A hand lever, one at each side, that draws a plug-in module into its chassis and pushes it out again.

Datum: pivot centre; x outboard, y toward the user. Millimetres.
- Pivot post: 6 diameter. The lever slides on a steel floor; 2.4 above it is the post's head, with a wave washer that needs a 0.4 gap.
- Chassis flange: 1.5 thick, edge at x = 10 and extending outboard, front face at y = 5.9 with the module home.
- Stop post: 6 diameter at (-11.4, 1.4), for the open position.
- Module front: a face at y = 7.95, inboard of the pivot; the closed lever rests on it.
- Load: up to 296 N at the flange over the last 5 mm of travel, either way. Hand force at most 80 N.
- Open, it must let the flange pass.
- 40,000 a year.

The room under the post's head sets the thickness: 2.4 less the washer's 0.4 leaves 2 mm. In 2 mm the lever is a flat blank of steel C45, hardened to 36 HRC, tumbled and zinc plated.

A 3.4 mm throat takes the 1.5 mm flange. Its rear side is the claw that pulls in; its front side is the heel that pushes out. The heel bears up to 13.1 mm from the pivot, and the handle's end is 52 mm away, so the hand needs 296 x 13.1 / 52 = 75 N, and about 5 N for friction. That holds only with a deep throat. With the throat's bottom at x = 8, the flange's front edge would foul it from about 20 degrees open, by 0.2 mm at 30 degrees, and wedge there: at 23 degrees the hand would need 98 N even without friction, which is over the 80 N allowed. So the throat's bottom lies at x = 7, which leaves 0.8 mm clear.

At 70 degrees open the claw's rounded corner lies 9.3 mm outboard and clears the flange edge at 10. A tail then meets the stop post.

The handle is 6.2 mm deep at its root. There 80 N gives 80 x 43.5 / 12.8 = 270 MPa, about a quarter of the steel's strength. A round end of 7.5 mm suits the finger.

The part in OpenSCAD (millimetres):

```openscad
// Lever.

$fn = 96;

SHEET = 1.2;
FACE_Y = 258.5;
FRONT_Y = FACE_Y + SHEET;
FLARE = 0.6;
FILM = 0.25;
CHASSIS_X = 183.5;
CHASSIS_Y = FACE_Y - FLARE;
CHASSIS_T = 1.5;
PIVOT_X = 173.5;
PIVOT_Y = 252;
LEVER_T = 2;
SWING = 70;
THROAT = 3.4;
LEVER_REST = FRONT_Y + FILM - PIVOT_Y;  // closed, the handle lies on the front
LEVER_NECK = 7;
EDGE_X = CHASSIS_X - PIVOT_X;
CLAW_Y = CHASSIS_Y - CHASSIS_T - PIVOT_Y;
LEVER = [
    [6, -7], [15.8, -1.5], [15.8, CLAW_Y], [EDGE_X - 3, CLAW_Y],
    [EDGE_X - 3, CLAW_Y + THROAT], [EDGE_X + 1, CLAW_Y + THROAT],
    [EDGE_X + 0.5, 11], [1.5, 16.5],
    [-50.5, 14.5], [-50.5, 10], [-45.5, LEVER_REST], [-39.5, LEVER_REST],
    [-LEVER_NECK, 10], [-LEVER_NECK, -3], [-4, -6.5]
];
LEVER_TIP = [-50.5, 13];
LEVER_TIP_D = 7.5;
LEVER_HOLE = 6.2;
LEVER_FILLET = 1;
STOP_R = 11.5;
STOP_ANGLE = 173;  // open, the tail meets the stop post
SHOULDER_D = 6;

face = SHOULDER_D / 2;
way = STOP_ANGLE + SWING;
tail = [
    for (p = [[STOP_R - 4, face], [STOP_R + 1.5, face], [STOP_R + 1.5, face + 3]])
        [p.x * cos(way) - p.y * sin(way), p.x * sin(way) + p.y * cos(way)]
];

function unit(v) = v / norm(v);

// Arc of radius r that rounds the corner p between its neighbours
function corner(before, p, after, r) =
    let (
        a = unit(before - p),
        b = unit(after - p),
        half = acos(a * b) / 2,
        inward = unit(a + b),
        centre = p + inward * r / sin(half),
        middle = atan2(-inward.y, -inward.x),
        sweep = sign(cross(b, a)) * (180 - 2 * half),
        steps = ceil($fn * abs(sweep) / 360)
    )
    [for (i = [0 : steps])
        let (angle = middle + sweep * (i / steps - 0.5))
        centre + r * [cos(angle), sin(angle)]];

module outline() {
    points = concat(LEVER, tail);
    n = len(points);
    polygon([
        for (i = [0 : n - 1])
            let (p = points[i])
            for (q = p.x > -10
                    ? corner(points[(i + n - 1) % n], p, points[(i + 1) % n], LEVER_FILLET)
                    : [p])
                q
    ]);
}

module tip() {
    translate(LEVER_TIP) circle(d = LEVER_TIP_D);
}

module lever() {
    linear_extrude(LEVER_T, center = true)
        difference() {
            union() {
                outline();
                tip();
            }
            circle(d = LEVER_HOLE);
        }
}

lever();
```
